Two insulated supply wires, each 1 mm thick and 1.2 mm apart between centres, run down the flat front of a robot's mast to a soldered joint that must not feel any pull on them. The mast is 18 mm wide with 0.5 mm chamfers, and has an M2 thread on its centreline; the middle of the pair lies 5.8 mm to the left of that thread. The robot is used indoors and handled by pupils, and 100 of these wire holders are needed a year.

One screw on the centreline has to press both wires against the mast, so the clip is a short bar with a tunnel at one end, open toward the mast. The tunnel is 2.4 mm wide, enough for both wires side by side, and 0.8 mm high. It bites 0.2 mm into the insulation, and that grip takes the pull.

The bar is 2 mm thick under the screw and steps up to 2.8 mm over the wires, which keeps 2 mm of plastic above the tunnel. It ends 8.4 mm left of the screw, just inside the mast's chamfer, and is 8 mm long down the mast.

I print it in PETG, standing on its section: the tunnel then runs upright and needs no support.

The part in build123d (millimetres):

```python
"""Wire clip. Grips the supply pair on the mast, so that no pull reaches its solder joints. Origin: under its screw."""

from build123d import *

SCREW_HOLE_D = 2.4
PLAY = 0.2
CLIP_H = 8
CLIP_T = 2
PAIR_X = -5.8
PAIR_D = 1
CLIP_PINCH = 0.2  # into the wires' insulation
LOW = (Align.CENTER, Align.CENTER, Align.MIN)

tunnel = 2 * PAIR_D + 2 * PLAY
outer, inner = PAIR_X - tunnel / 2 - 1.4, PAIR_X + tunnel / 2 + 1.4
with BuildPart() as clip:
    with BuildSketch(Plane.XZ) as section:
        Polygon((outer, 0), (3, 0), (3, CLIP_T), (inner, CLIP_T), (inner, CLIP_T + 0.8), (outer, CLIP_T + 0.8), align=None)
        fillet(section.vertices().group_by(Axis.Y)[-1], 0.7)
        with Locations((PAIR_X, 0)):
            Rectangle(tunnel, PAIR_D - CLIP_PINCH, align=(Align.CENTER, Align.MIN), mode=Mode.SUBTRACT)
    extrude(amount=CLIP_H / 2, both=True)
    Cylinder(SCREW_HOLE_D / 2, CLIP_T, align=LOW, mode=Mode.SUBTRACT)

result = clip.part
```
